- Two of these hold the side plates of a screed's wheel drive apart, below the axle.
- The side plates are 3 mm steel, with inner faces 638 mm apart. Each tie meets them square.
- Datum: the axle. One tie lies 112 mm ahead of it and one 112 mm behind, both 54 mm below.
- Room: 40 mm square about that line. Above it are the gearboxes, of 76 mm radius about the axle; below it is the plates' lower edge.
- Load: each wheel carries 1,400 N, 145 mm outside its plate. Other ties between the gearboxes share this moment, but the pair should survive it alone.
- It runs just above wet concrete and is hosed daily.
- Yearly need: 400.

The load is a bending moment, as the wheels try to swing the side plates outward at the bottom. If the pair takes all of it, each tie sees 1,400 × 0.145 / 2 = 102 N m.

A 30 mm square tube with a 2 mm wall has a section modulus of about 1.9 cm³, so the stress is near 55 MPa, well inside S235. It leaves 5 mm all round in the room given. A closed section also keeps its stiffness whichever way the plates are pushed.

The tube is sawn square to 638 mm and welded all round at both ends, which also shuts the slurry out. It has no holes, for the same reason.

The part in CadQuery (millimetres):

```python
"""Cheek tie, drawn along z from one sawn end at z = 0. The z axis is the tube's own middle line, parallel to the axle."""

import cadquery as cq

TUBE, TUBE_WALL = 30, 2
FRAME_X = 322  # outer faces
CHEEK_T = 3

length = 2 * (FRAME_X - CHEEK_T)
wall = TUBE_WALL
bore = TUBE - 2 * wall

tube = cq.Workplane("XY").rect(TUBE, TUBE).extrude(length).edges("|Z").fillet(wall + 1)
core = cq.Workplane("XY").rect(bore, bore).extrude(length).edges("|Z").fillet(1)

result = tube.cut(core)
```
